Design the propeller that turns clockwise, seen from above, for a 140 g quadcopter with four rotors. Heights z are from the ground, in mm.

- Hover thrust 0.34 N. The drive gives 6 mN m continuously.
- The nearest rotor axis is 145.8 away, and the discs must not meet.
- Shaft: 2 in diameter, ends at z = 47, with a flat 0.7 from its axis above z = 43.8. The flat has a dimple at z = 45.2, 0.8 across and 0.55 deep, for the point of a 1.2 x 4 screw.
- Below it, a fixed collar 7.2 across ends at z = 40.5.
- A cap closes the hub at z = 54.2. Its eight-sided rim is 15.6 x 13.4. Two tabs, 3.4 wide and 2.8 to 5.5 from the axis, reach down to z = 50.3 and are held by 1.2 screws from outside at z = 51.8.
- Owners replace it at home with a small screwdriver.
- 200,000 a year.

Hover power falls as the disc grows, so I use the room there is: 134 mm from tip to tip, which leaves 11 mm to the next disc. Ideal power is then about 1.1 W.

The two blades are widest at 22 mm from the axis, with a chord of 17 mm, and narrow to 9 mm at the tip. Their pitch falls from 17 to 11 degrees over that length, since the tip moves faster. They thin from 1.25 to 1.0 mm, which still fills in an injection mould. ABS bends in a light knock and is cheap to replace.

The bore is blind and rests on the shaft's end, so the height is right without measuring. A ramp leads on to the flat. One cross screw through the neck enters the dimple. Its point bears before its head does, so it really holds the shaft.

The hub is a cup with walls about 1 mm thick, open at the top for the cap's tabs, with flat pads outside for the screw heads.

Both blades carry the letters CW on top, 3 mm high and raised 0.2 mm, about 17 mm from the axis. The anticlockwise propeller fits the same shaft, and without a mark an owner who mixes them up gets a rotor that pushes its corner down and flips the craft at take-off. The arm below needs the same letters to match, so I ask its designer for them, in the same size, on its flat top about 22 mm from the hinge.

CAD program (CadQuery, mm):

```python
"""Propeller CW."""

import math
import cadquery as cq

RIB_DRAFT = 0.6
LEAD_IN = 0.4  # chamfer on what is put together unseen
SMALL_PILOT = 0.95
SMALL_CLEARANCE = 1.4
BEARING_BORE = 2
SHAFT_D = BEARING_BORE
SHAFT_TOP = 47
SHAFT_FLAT = 0.7
FLAT_BOTTOM = 43.8
BLADE = [
    (5, 4, -3.8, 53.1, 49.9, 1.7),
    (13, 6.5, -7.6, 53.6, 49.1, 1.4),
    (22, 7.2, -9, 53.7, 48.8, 1.25),
    (33, 6.5, -8.9, 53.5, 49.1, 1.15),
    (46, 4.9, -8, 52.9, 49.4, 1.1),
    (58, 3.5, -7.1, 52, 49.6, 1.0),
    (68, 2.3, -6.4, 51.3, 49.6, 1.0),
]
BLADE_EDGE, BLADE_CAMBER, PROP_R, TIP_R = 0.6, 0.06, 67.2, 5.5
HUB_END, HUB_SIDE, HUB_END_FLAT, HUB_SIDE_FLAT, HUB_CORNER = 7.8, 6.7, 3.3, 4, 2.4  # an eight-sided hub
NECK_D, NECK_BOTTOM, NECK_TOP, HUB_WIDEST, HUB_RIM = 6.6, 41, 45.6, 49.4, 54.2
CROSS_SCREW_Z, CROSS_SCREW_Y, CAP_SCREW_Z, CAP_SCREW_Y = 45.2, 4.2, 51.8, 7.1
MARK_X, MARK_RISE = 17, 0.2  # the letters on each blade: their middle, and how far they stand proud


def slope(degrees):
    return math.tan(math.radians(degrees))


def turned(profile):
    """Revolves (r, z) points about the vertical."""
    return cq.Workplane("XZ").polyline(profile).close().revolve(360, (0, 0, 0), (0, 1, 0))


def post(d, tip, root, draft=RIB_DRAFT):
    """A round boss: d across at the height tip, and wider by its draft at the height root."""
    return turned([(0, tip), (d / 2, tip), (d / 2 + abs(root - tip) * slope(draft), root), (0, root)])


def rib(width, length, tip, root, draft=RIB_DRAFT):
    """A rib of the given size at the height tip, and wider by its draft at the height root."""
    more = 2 * abs(root - tip) * slope(draft)
    return (
        cq.Workplane("XY", origin=(0, 0, tip))
        .rect(width, length)
        .workplane(offset=root - tip)
        .rect(width + more, length + more)
        .loft(ruled=True)
    )


def hub_plan(z, inset=0.0, size=1.0):
    """The eight-sided outline of hub and cap."""
    end, side = HUB_END - inset, HUB_SIDE - inset
    end_flat, side_flat = HUB_END_FLAT - 0.4 * inset, HUB_SIDE_FLAT - 0.4 * inset
    quarter = [(end, end_flat), (side_flat, side)]
    half = [*quarter, *((-x, y) for x, y in quarter[::-1])]
    points = [(size * sign * x, size * sign * y) for sign in (1, -1) for x, y in half]
    return (
        cq.Sketch()
        .polygon([*points, points[0]])
        .vertices()
        .fillet(size * (HUB_CORNER - inset / 2))
        .reset()
        .moved(cq.Location(cq.Vector(0, 0, z)))
    )


def camber_line(row, rise=0.0, edge_rise=0.0):
    """Leading edge, crown and trailing edge of a blade's section, as (y, z)."""
    _, lead, trail, lead_z, trail_z, _ = row
    crown = (lead_z + trail_z) / 2 + BLADE_CAMBER * (lead - trail)
    return (lead, lead_z + edge_rise), ((lead + trail) / 2, crown + rise), (trail, trail_z + edge_rise)


def make_blade():
    tip = BLADE[-1]
    sections = []
    for row in BLADE:
        upper, lower = (camber_line(row, side * row[5] / 2, side * BLADE_EDGE / 2) for side in (1, -1))
        sections.append(
            cq.Workplane("YZ", origin=(row[0], 0, 0))
            .moveTo(*upper[0])
            .threePointArc(upper[1], upper[2])
            .lineTo(*lower[2])
            .threePointArc(lower[1], lower[0])
            .close()
            .val()
        )
    # the tip is square at the trailing edge and swept round at the leading edge
    beyond_tip = (
        cq.Workplane("XY", origin=(0, 0, NECK_TOP))
        .moveTo(PROP_R, -12)
        .lineTo(PROP_R, tip[1] - TIP_R)
        .tangentArcPoint((PROP_R - TIP_R, tip[1] + 1.4), relative=False)
        .lineTo(PROP_R - TIP_R, 12)
        .lineTo(PROP_R + 5, 12)
        .lineTo(PROP_R + 5, -12)
        .close()
        .extrude(12)
    )
    return cq.Workplane(obj=cq.Solid.makeLoft(sections)).cut(beyond_tip)


def hub_cup(wall=1.0):
    """The room in the hub, which takes the cap's tabs."""
    return (
        cq.Workplane("XY")
        .placeSketch(
            hub_plan(SHAFT_TOP + wall, 0, 0.41 + 0.15 * (1 - wall)),
            hub_plan(HUB_WIDEST + 0.6 * wall, wall + 0.12),
            hub_plan(HUB_RIM + 0.5, wall + 0.05),
        )
        .loft(ruled=True)
    )


def hub_screw_holes():
    """A cap screw on each side, and the cross screw on -y."""
    cross = (
        cq.Workplane("XZ", origin=(0, -SHAFT_FLAT, CROSS_SCREW_Z))
        .circle(SMALL_PILOT / 2)
        .extrude(12 - SHAFT_FLAT)
    )
    caps = cq.Workplane("XZ", origin=(0, 0, CAP_SCREW_Z)).circle(SMALL_CLEARANCE / 2).extrude(12, both=True)
    return cross.union(caps)


def shaft_bore():
    """A blind bore that sits on the shaft's end, with a ramp to its flat."""
    bore, flat, start = SHAFT_D / 2 + 0.02, SHAFT_FLAT + 0.02, FLAT_BOTTOM + 0.1
    beside_flat = (
        cq.Workplane("YZ")
        .polyline([
            (-bore - 0.1, start - 0.1),
            (-flat, start + LEAD_IN),
            (-flat, SHAFT_TOP + 1),
            (-bore - 0.1, SHAFT_TOP + 1),
        ])
        .close()
        .extrude(SHAFT_D, both=True)
    )
    return turned([
        (0, NECK_BOTTOM),
        (bore + 0.3, NECK_BOTTOM),
        (bore, NECK_BOTTOM + LEAD_IN),
        (bore, SHAFT_TOP),
        (0, SHAFT_TOP),
    ]).cut(beside_flat)


def make_propeller_ccw(blade):
    hub = (
        cq.Workplane("XY")
        .placeSketch(hub_plan(NECK_TOP, 0, 0.4), hub_plan(HUB_WIDEST), hub_plan(HUB_RIM, 0.05))
        .loft(ruled=True)
        .union(post(NECK_D, NECK_BOTTOM, NECK_TOP + 1.5))
    )
    # flats for the screw heads
    pad = CROSS_SCREW_Y - 0.15  # the cross screw's point bears before its head does
    cap_pads = (
        cq.Workplane("XY", origin=(0, 0, HUB_WIDEST - 2.5))
        .rect(3.6, 2 * pad)
        .workplane(offset=2.5)
        .rect(3.6, 2 * (CAP_SCREW_Y + 0.03))
        .workplane(offset=HUB_RIM - HUB_WIDEST)
        .rect(3.6, 2 * (CAP_SCREW_Y - 0.03))
        .loft(ruled=True)
    )
    return (
        hub.union(rib(3, 2 * pad, CROSS_SCREW_Z - 1.6, HUB_WIDEST - 1))
        .union(cap_pads)
        .union(blade)
        .union(blade.rotate((0, 0, 0), (0, 0, 1), 180))
        .cut(hub_cup())
        .cut(shaft_bore())
        .cut(hub_screw_holes())
    )


def hand_mark(blade):
    """The letters CW, 3 high, which follow the top of a clockwise blade and stand proud of it."""
    right = [(0, 0.5), (0.6, -1.5), (1.2, -1.5), (2.1, 1.5), (1.5, 1.5), (0.9, -0.5), (0.3, 1.5)]  # half of the W
    letter_c = (
        cq.Workplane("XY", origin=(MARK_X - 2.3, 0, NECK_TOP))
        .circle(1.5)
        .circle(0.9)
        .extrude(12)
        .cut(
            cq.Workplane("XY", origin=(MARK_X - 2.3, 0, NECK_TOP))
            .box(2, 1.4, 12, centered=(False, True, False))
        )
    )
    letter_w = (
        cq.Workplane("XY", origin=(MARK_X + 1.7, 0, NECK_TOP))
        .polyline([*right, *((-x, y) for x, y in right[:0:-1])])
        .close()
        .extrude(12)
    )
    return letter_c.union(letter_w).intersect(blade.mirror("XZ").translate((0, 0, MARK_RISE)))


blade = make_blade()
mark = hand_mark(blade)

result = (
    make_propeller_ccw(blade)
    .mirror("XZ")
    # after the mirroring, so that the letters read right
    .union(mark)
    .union(mark.rotate((0, 0, 0), (0, 0, 1), 180))
)
```
